An attendant driving a stair climber over the top step must pause when the machine is about to tip level. A red mark on the right side rail shows when that point is over the step's edge.

Measured back and up from the drive shaft's axis, and outward from the rail's web:
- The mark must show from about 400 to 500 mm back, outside the rail.
- The rail's guide stands out 51 mm from the web; its top is 32 mm below the axis.
- The cover hides everything higher than about 18 mm above the axis.
- The ground is 72 mm below the axis, and step edges may reach 9 mm into the track.
- M5 threaded holes in the web: 413 mm back and 14 mm down; 437 mm back and 4 mm down.
- An M6 bolt head sits on the web 497 mm back and 10 mm down.

Splashes and knocks from shoes are normal. 300 a year.

The fixing holes are on the web, but the mark has to be seen 51 mm further out, beyond the guide. One folded strip makes that step: a flange on the web, a shelf over the guide and a flag hanging down outside it.

The flag runs from 402 to 498 mm back, so its middle marks the pause at 450 mm. Its lower edge is 48.5 mm below the shaft's axis. Step edges reach up to 63 mm below it, so 14.5 mm remain.

The flange is only 46 mm long. At the flag's full length it would run under the M6 bolt head at 497 mm. Two M5 screws hold it.

The part carries no load, so 1.5 mm DC01 sheet is enough. Laser cutting and folding need no special tool at 300 a year. Red powder coat gives the colour and keeps off rust.

CAD program (FreeCAD, mm):

```python
"""Right stop mark. x runs back and y up from the drive shaft's axis.

It is drawn with z outward and then mirrored, so outward is -z in the result.
z = 0 is the web's inner face; the flange lies on the outer one, 10 mm further out.
"""

import FreeCAD as App
import Part
from FreeCAD import Vector
from math import cos, radians, sin

CLEAR = {3: 3.4, 4: 4.5, 5: 5.5, 6: 6.6, 8: 9, 10: 11}


def polar(radius, angle, centre=(0, 0)):
    return centre[0] + radius * cos(radians(angle)), centre[1] + radius * sin(radians(angle))


KNEE = (700, 54)
KNEE_R = 100
RAIL_W = 61
WEB_T = 10
STRIP_T = 6
GUIDE_TOP = STRIP_T + 8
MARK_SCREWS = [(413, -14), (437, -4)]


def profile(x, *runs):
    """A face across x from runs of (y, z): one point is a corner, three are an arc."""
    runs = [[Vector(x, y, z) for y, z in run] for run in runs]
    edges = []
    for run, following in zip(runs, runs[1:] + runs[:1]):
        if len(run) > 1:
            edges.append(Part.Arc(*run).toShape())
        edges.append(Part.LineSegment(run[-1], following[0]).toShape())
    return Part.Face(Part.Wire(edges))


def bend(centre, radius, start, end):
    return [polar(radius, angle, centre) for angle in (start, (start + end) / 2, end)]


def stop_mark():
    """The red flag on the rail, where the attendant pauses over the top step."""
    ledge = KNEE[1] - KNEE_R + GUIDE_TOP + 0.5
    top = RAIL_W + 0.5
    thickness = radius = 1.5
    outer = radius + thickness
    upper = (ledge - radius, top - radius)  # bend centres, (y, z)
    lower = (ledge + outer, WEB_T + outer)

    section = profile(
        402,
        [(ledge - 17, top)],
        bend(upper, radius, 90, 0),
        bend(lower, outer, 180, 270),
        [(8, WEB_T)],
        [(8, WEB_T + thickness)],
        bend(lower, radius, 270, 180),
        bend(upper, outer, 0, 90),
        [(ledge - 17, top + thickness)],
    )
    mark = section.extrude(Vector(96, 0, 0))
    mark = mark.cut(Part.makeBox(52, 10 - (ledge - 1), WEB_T + 6, Vector(448, ledge - 1, 0)))
    for x, y in MARK_SCREWS:
        mark = mark.cut(Part.makeCylinder(CLEAR[5] / 2, 3, Vector(x, y, WEB_T - 1)))
    return mark


result = stop_mark().mirror(Vector(0, 0, 0), Vector(0, 0, 1))
Part.show(result)
```
